Two of these, with the handle, carry a food mill on the rim of a cooking pot, so 200,000 are needed a year. Each is welded to the bowl's upright band, 95.7 mm in outside radius and straight from 61 to 82 mm above the table, under a rim flange that juts to 100 mm radius at 83 mm. Pot mouths measure 105 to 115 mm in inside radius, with their rim about 79 mm above the table, and the mill should not slide off when pushed. A full mill pressed from above puts about 21 N on each. An opening in the band begins 25 degrees to one side of the part's centreline, on the left of one copy and the right of the other, and must stay clear. Steam, food acid and dishwashers are usual.

To catch rims from 105 to 115 mm radius, the part has to reach past the largest and then turn down. A loop of 3.5 mm stainless 304 wire does both. Its arms rise at 16 degrees to clear the rim, then the loop droops at 38 degrees and ends at 122 mm radius, 7 mm beyond the widest mouth.

The legs are 38 mm apart, about 11 degrees either side of the centreline, which steadies the loop and keeps clear of the openings. Round wire would touch the band only along a line, so the last 10 mm of each leg is pressed to a strip 1.4 mm thick and 6.9 mm wide, with room for two spot welds 6 mm apart. That strip is the weakest section: 21 N at 18.6 mm, shared by two legs, gives about 87 MPa. A wire former makes the bends.

The rim flange limits how high the arms can sit. At the flange's edge the top of the wire is 82.6 mm above the table, and the flange's underside is at 83.3 mm, which leaves a gap of 0.7 mm. A hook 1 mm higher would run about 0.3 mm into the flange. The strips reach from 62 to 72 mm, on the straight part of the band.

CAD program (FreeCAD, mm):

```python
"""Pot hook."""

import math

import FreeCAD as App
import Part
from FreeCAD import Vector

BOWL_T = 0.7
BAND_R = 95 + BOWL_T
HOOK_WIRE = 3.5
HOOK_W = 38
HOOK_Z = 80  # the arms pass 0.7 below the bowl's rim flange
HOOK_END_Z = 62
HOOK_BEND = 4
HOOK_ARM, HOOK_RISE, LOOP_L, LOOP_R, LOOP_DROOP = 14.5, 16, 29, 18.5, 38
HOOK_FLAT = 10
SPOT_D, SPOT_DEPTH, SPOT_PITCH = 2.4, 0.2, 6  # the electrodes' marks


def leg_x(width, wire):
    """Where the legs of a wire loop stand, so that they touch the band."""
    return ((BAND_R + wire / 2) ** 2 - (width / 2) ** 2) ** 0.5


def fillet_polyline(points, radii):
    """A wire through the points, with an arc at each inner corner."""
    edges, last = [], points[0]
    for before, corner, after, r in zip(points, points[1:], points[2:], radii):
        a, b = (before - corner).normalize(), (after - corner).normalize()
        half = a.getAngle(b) / 2
        start, end = corner + a * (r / math.tan(half)), corner + b * (r / math.tan(half))
        middle = corner + (a + b).normalize() * (r / math.sin(half) - r)
        edges += [Part.makeLine(last, start), Part.Arc(start, middle, end).toShape()]
        last = end
    edges.append(Part.makeLine(last, points[-1]))
    return Part.Wire(edges)


def hook_path(neck):
    rise, droop = math.radians(HOOK_RISE), math.radians(LOOP_DROOP)
    root = Vector(neck.x, neck.y, HOOK_Z)
    knee = root + Vector(HOOK_ARM * math.cos(rise), 0, HOOK_ARM * math.sin(rise))
    apex = knee + Vector(LOOP_L * math.cos(droop), HOOK_W / 2, -LOOP_L * math.sin(droop))
    side = [neck, root, knee]
    other_side = [Vector(p.x, -p.y, p.z) for p in side[::-1]]
    return fillet_polyline([*side, apex, *other_side], [HOOK_BEND] * 2 + [LOOP_R] + [HOOK_BEND] * 2)


d = HOOK_WIRE
# the round wire ends at the neck, above the flattened foot
neck = Vector(leg_x(HOOK_W, d), -HOOK_W / 2, HOOK_END_Z + HOOK_FLAT + 1.2 * d)
wire = hook_path(neck).makePipeShell([Part.Wire(Part.makeCircle(d / 2, neck))], True, False)

# the leg, with the neck at the origin and x pointing away from the bowl
x0, x1, y, z = -0.5 * d, -0.1 * d, 0.98 * d, -1.2 * d
outline = Part.makePolygon(
    [Vector(x0, -y, z), Vector(x1, -y, z), Vector(x1, y, z), Vector(x0, y, z), Vector(x0, -y, z)]
)
flat = Part.Face(outline).extrude(Vector(0, 0, -HOOK_FLAT))

# the circle's start point sets how the transition's faces are divided
section = Part.makeCircle(d / 2)
section.rotate(Vector(0, 0, 0), Vector(0, 0, 1), -45)
transition = Part.makeLoft([outline, Part.Wire(section)], True)

spots = [
    Part.makeCylinder(
        SPOT_D / 2, SPOT_DEPTH, Vector(x1, 0, z - HOOK_FLAT / 2 + side * SPOT_PITCH / 2), Vector(-1, 0, 0)
    )
    for side in (-1, 1)
]
leg = flat.cut(spots).fuse(transition)
other_leg = leg.mirror(Vector(0, 0, 0), Vector(0, 1, 0))

# each leg turns to lie flat against the band
angle = math.degrees(math.atan2(neck.y, neck.x))
leg.Placement = App.Placement(neck, App.Rotation(Vector(0, 0, 1), angle))
other_leg.Placement = App.Placement(
    Vector(neck.x, -neck.y, neck.z), App.Rotation(Vector(0, 0, 1), -angle)
)

hook = wire.fuse([leg, other_leg])

result = hook
Part.show(result)
```
